Each thumb stick of a toy controller needs a piece that joins the bought stick module to the thumb cap and closes the opening round it. Two per set, 300,000 a year. Heights are from the module's pivot.

The module's lever is 4 mm round with two flats 3 mm apart, and ends at 12 with a 0.3 mm chamfer. The module fits inside a 13.5 mm radius about the pivot; its frame, open 11.4 mm square round the lever, ends at 4.2; its board lies at −7. The lever tilts 25° on each of two crossed axes.

The housing over it is a sphere about the pivot, 16.5 mm inside and 18 mm outside radius. Its opening is 22.4 mm square with 8.2 mm corner radii. Keep it covered at full tilt on either axis.

The thumb cap sits on a shoulder at 19.5, centred by a 4.3 mm recess 1 mm deep. Its 2 × 6 mm screw has its head seat at 21.7. A thumb may press down with 30 N.

A sphere about the pivot keeps the same gap at every tilt, so the cover is a dome of 16 mm radius, 0.5 mm inside the housing. It is 1.2 mm thick and clears the module. The stem reaches down to 7. At 25° its edge dips to 5.0, above the module's frame; with both axes over it dips to 4.0, inside the frame's opening.

The skirt runs 72° down from the axis. With one axis at 25°, its far rim is still at 47°, past the opening's edge at 43°. With both axes fully over, the far corner does show a gap; a longer skirt would come closer to the board.

ABS, moulded, makes dome and stem in one. The stem's socket is 0.03 mm tight on each side of the lever and grips it over 5 mm. Its end rests on the lever, so 30 N on the 7.4 mm² inside the chamfer gives about 4 MPa.

On top are the shoulder, a 4.2 mm spigot for the cap and a 1.6 mm pilot that gives the screw 4.8 mm. The dome is wider than the opening, so the housing keeps it from coming off.

The model, in OpenSCAD:

```openscad
/* Stick dome. About the gimbal's pivot. */

$fn = 180;
eps = 0.01;

GIMBAL_Z = 26;
DOME_R = 16;
DOME_T = 1.2;
DOME_SKIRT = 72;
STEM_D = 5.8;
STEM_TOP = 45.5;
LEVER_D = 4;
LEVER_FLAT = 3;
LEVER_TOP = 38;
PILOT_D = 1.6;

top = STEM_TOP - GIMBAL_Z;
inner = DOME_R - DOME_T;
hub = 3.1;
rim = DOME_R * cos(DOME_SKIRT);
lever_end = LEVER_TOP - GIMBAL_Z;

// Point at x on a circle of radius r about the pivot, and the one at height z.
function on(r, x) = [x, sqrt(r * r - x * x)];
function at_height(r, z) = [sqrt(r * r - z * z), z];

// Arc from a up to, but without, b. It bulges to the left for r > 0, else to the right.
function arc(a, b, r) =
    let (
        half = norm(b - a) / 2,
        left = [a.y - b.y, b.x - a.x] / (2 * half),
        centre = (a + b) / 2 - sign(r) * sqrt(r * r - half * half) * left,
        start = atan2(a.y - centre.y, a.x - centre.x),
        sweep = -sign(r) * 2 * asin(half / abs(r)),
        steps = ceil($fn * abs(sweep) / 360)
    )
    [for (i = [0 : steps - 1])
        let (angle = start + sweep * i / steps)
        centre + abs(r) * [cos(angle), sin(angle)]];

module lever_section(grow = 0) {
    intersection() {
        circle(LEVER_D / 2 + grow);
        square([LEVER_FLAT + 2 * grow, LEVER_D + 1], center = true);
    }
}

module dome_profile() {
    stem = [
        on(inner, hub + 0.1),
        [hub, 7],
        [0, 7],
        [0, top + 1],
        [2.05, top + 1],
        [2.1, top],
        [STEM_D / 2, top]
    ];
    neck = arc([STEM_D / 2 + 0.1, top - 2], on(DOME_R, 4.8), -2.6);
    outer = arc(on(DOME_R, 4.8), at_height(DOME_R, rim), DOME_R);
    edge = [at_height(DOME_R, rim)];
    inside = arc(at_height(inner, rim), stem[0], -inner);
    polygon(concat(stem, neck, outer, edge, inside));
}

difference() {
    rotate_extrude() dome_profile();

    // takes the stick module's 4 x 3 mm lever; the shell keeps the dome from coming off
    translate([0, 0, 7 - eps])
        linear_extrude(lever_end - 7 + eps) lever_section(-0.03);

    // pilot hole from the top of the stem
    translate([0, 0, lever_end + 1.4])
        cylinder(d = PILOT_D, h = top + 1 - lever_end - 1.4 + eps);
}
```
